Pressing this part down releases a chip from a test socket; at rest it guides the chip in. Sizes in mm from the socket's centre on the board's top face.
- Chip: up to 15.11 x 12.57 over its leads.
- Contacts: heads 0.65 wide at 1.27 pitch, seven per end and nine per side, to be kept apart. Tips at z 15.5 swing out to x ±9.8 and y ±8.6.
- Base: guides it on 22.7 x 20.2; walls at z 6.3 stop it after 1.6 of travel. Eight ledges at z 4.3 hold it down, at y ±7.05 on the ends and x ±8.3 on the sides.
- Levers: tops at z 10.4, at (-9.65, 8.4) and (9.65, -8.4).
- Springs: 2.5 outside, 2.0 inside, at ±(8.8, 7.55), pushing up from z 6.1 with 1 N each.
- Show the chip's cut corner, at -x, +y.
- Finger load 30 N, air to 105 °C.
- Maker's limit: no moulded tooth under 0.8.
- 10,000 a year.

Slots of 0.9 mm for the 0.65 mm heads leave teeth of 0.37 mm, which cannot be moulded here. The frame is injection moulded in glass-filled PPS with solid bars, then slit with a 20 mm saw, which gives the slots round floors. Tumbling removes the burrs. The slots flare underneath to lead the contact tips in.

A funnel leads the chip into a 15.3 x 12.8 mm pocket, about 0.1 mm clear a side. One outer corner is cut by 2 mm to show the chip's direction.

Eight legs, 0.9 mm thick, end in hooks that catch the ledges by 0.38 mm. Over 8.9 mm of leg, snapping on strains them 1.5 × 0.9 × 0.38 / 8.9² = 0.65%. Cores through windows in the top form the hooks, so the mould needs no slides for them.

Side skirts end at z 7.9 and land on the base after 1.6 mm. Two ribs reach down to the levers at z 10.4, and two tapered spigots centre the springs.

The model, in CadQuery:

```python
"""Frame."""

from math import sqrt
import cadquery as cq

PITCH, NOSE_X, NOSE_Y = 1.27, 6.7, 5.45
STROKE, PLAY, ROOM, LEAD, DRAFT = 1.6, 0.1, 0.15, 0.3, 0.5
FRAME_U, WALL, KEY, CORNER_R = 5.8, 1.1, 2, 0.5
TOP_Z, RING_Z, SKIRT_Z, LEG_Z, BOTTOM_Z = 16.2, 13.2, 7.9, 3.1, 1.7
RECESS_L, RECESS_H = 11.1, 0.5
POCKET_U, FUNNEL_U, FUNNEL_ANGLE, COMB_U, COMB_Z, COMB_END_U = 0.95, 2.8, 40, 2.05, 15.1, -0.35
SLOT_W, SLOT_U = 0.9, 4.1
SAW_D = 20
FLARE_U, FLARE_W, FLARE_ANGLE = 3.1, 1.05, 20  # leads the contacts' tips into the slots
LEG_U, LEG_W, WIDE_SLIT, THIN_SLIT, SLIT_R = 1.6, 1.8, 0.95, 0.45, 0.1
WINDOW_U, WINDOW_L, WINDOW_W = 4.5, 2.1, 0.8
HOOK_U, HOOK_Z, HOOK_LAND = 4.25, 4.3, 0.3
PUSHER_U, PUSHER_L, PUSHER_T = 2.6, 2.9, 1
PIVOT_Z = 8.8
KNOB_R = 0.8
BASE_U = 4.65
SPRING_U = 2.1
SPIGOT_D = 1.8
SPIGOT_H = 1
SAW_H = sqrt((SAW_D / 2) ** 2 - (NOSE_Y + SLOT_U) ** 2)
UP = (True, True, False)
SIDES = [(cq.Location((0, 0, 0), (0, 0, 1), angle) * cq.Location((reach, 0, 0)), half, count)
         for angle, (reach, half, count) in
         zip((180, 90, 0, 270), 2 * [(NOSE_X, NOSE_Y, 7), (NOSE_Y, NOSE_X, 9)])]
CONTACTS = [side * cq.Location((0, PITCH * (count // 2 - i), 0)) for side, _, count in SIDES for i in range(count)]


def corners(u):
    """The four corners at an offset, x along the diagonal. The first is the cut one."""
    return [cq.Location((sx * (NOSE_X + u), sy * (NOSE_Y + u), 0), (0, 0, 1), angle)
            for sx, sy, angle in [(-1, 1, 135), (1, 1, 45), (1, -1, -45), (-1, -1, -135)]]


def legs(u, along=LEG_U):
    """Two places on each side, in line with the frame's legs."""
    return [side * cq.Location((u, way * (half + along), 0)) for side, half, _ in SIDES for way in (1, -1)]


def span(u):
    return 2 * (NOSE_X + u), 2 * (NOSE_Y + u)


def outline(u):
    """The socket's plan at an offset, with the cut corner that shows how the chip lies."""
    key = KEY - (2 - sqrt(2)) * (FRAME_U - u)
    return (
        cq.Sketch()
        .rect(*span(u))
        .vertices("<X and >Y").chamfer(key)
        .reset()
        .vertices().fillet(CORNER_R)
        .reset()
    )


def level(z):
    return cq.Workplane("XY", origin=(0, 0, z))


def placed(body, places):
    """Copies of a body at the places."""
    return cq.Workplane().newObject([body.val().moved(place) for place in places])


def hanging(plan, top, bottom, taper=DRAFT):
    """A plan extruded downward, narrowing as it goes."""
    return plan.extrude(top - bottom, taper=taper).mirror("XY").translate((0, 0, top))


def window_cores():
    """The room from the frame's top windows down to its hooks."""
    return placed(hanging(level(0).rect(WINDOW_W, WINDOW_L), TOP_Z, HOOK_Z), legs(WINDOW_U))


frame = hanging(level(0).placeSketch(outline(FRAME_U)), TOP_Z, BOTTOM_Z)
frame = frame.cut(
    level(BOTTOM_Z).placeSketch(outline(BASE_U + PLAY)).extrude(RING_Z - BOTTOM_Z, taper=DRAFT)
)

# Chip pocket with its corner funnels
frame = frame.cut(level(0).box(*span(POCKET_U), TOP_Z, centered=UP))
frame = frame.cut(hanging(level(0).rect(*span(FUNNEL_U)), TOP_Z, RING_Z, FUNNEL_ANGLE))

# A comb on each side; slots and pocket flare underneath
for side, half, _ in SIDES:
    comb = (
        cq.Workplane("XZ")
        .polyline([(POCKET_U, RING_Z), (SLOT_U, RING_Z), (SLOT_U, TOP_Z), (COMB_U, TOP_Z), (POCKET_U, COMB_Z)])
        .close()
        .extrude(half + COMB_END_U, both=True)
    )
    frame = frame.union(placed(comb, [side]))
flare = level(RING_Z).center(FLARE_U / 2, 0).rect(FLARE_U, FLARE_W).extrude(LEAD, taper=FLARE_ANGLE)
frame = frame.cut(placed(flare, CONTACTS))
frame = frame.cut(level(RING_Z).rect(*span(POCKET_U + LEAD)).extrude(2 * LEAD, taper=45))
saw = cq.Workplane("XZ", origin=(-NOSE_Y, 0, TOP_Z + SAW_H)).circle(SAW_D / 2).extrude(SLOT_W, both=True)
slot = (
    cq.Workplane("XZ")
    .rect(SLOT_U + ROOM, TOP_Z + ROOM, centered=False)
    .extrude(SLOT_W / 2, both=True)
    .intersect(saw)
)
frame = frame.cut(placed(slot, CONTACTS))
frame = frame.cut(level(TOP_Z - RECESS_H).box(RECESS_L, span(FRAME_U)[1], RECESS_H, centered=UP))

# Eight hooks, each cored through a window in the top
back = WINDOW_U + WINDOW_W / 2
hook = (
    cq.Workplane("XZ")
    .polyline([(HOOK_U, HOOK_Z), (HOOK_U, HOOK_Z - HOOK_LAND), (back, LEG_Z), (back, HOOK_Z)])
    .close()
    .extrude(WINDOW_L / 2, both=True)
)
frame = frame.union(placed(hook, legs(0)))
frame = frame.cut(window_cores())

# Slits free the legs; legs and side skirts are shorter than the corners
for width, way in (WIDE_SLIT, -1), (THIN_SLIT, 1):
    slit = (
        level(BOTTOM_Z)
        .rect(2 * WALL, width)
        .extrude(RING_Z - BOTTOM_Z, taper=DRAFT)
        .faces(">Z").edges().fillet(SLIT_R)
    )
    frame = frame.cut(placed(slit, legs(FRAME_U - WALL / 2, LEG_U + way * (LEG_W + width) / 2)))
for side, half, _ in SIDES:
    wall = side * cq.Location((FRAME_U - WALL / 2, 0, 0))
    below_legs = level(0).box(2 * WALL, 2 * (half + LEG_U) + LEG_W + THIN_SLIT, LEG_Z, centered=UP)
    below_skirt = level(0).box(2 * WALL, 2 * (half + LEG_U) - LEG_W - WIDE_SLIT, SKIRT_Z, centered=UP)
    frame = frame.cut(placed(below_legs, [wall])).cut(placed(below_skirt, [wall]))

# Two ribs that press the levers, and two pointed spigots for the springs
pusher = hanging(
    level(0).center(PUSHER_L / 2, 0).rect(PUSHER_L, PUSHER_T), RING_Z, PIVOT_Z + STROKE / 2 + KNOB_R
)
frame = frame.union(placed(pusher, corners(PUSHER_U)[::2]))
spigot = cq.Workplane(
    obj=cq.Solid.makeCone(SPIGOT_D / 2 - LEAD, SPIGOT_D / 2, SPIGOT_H, cq.Vector(0, 0, RING_Z - SPIGOT_H))
)
frame = frame.union(placed(spigot, corners(SPRING_U)[1::2]))

result = frame
```
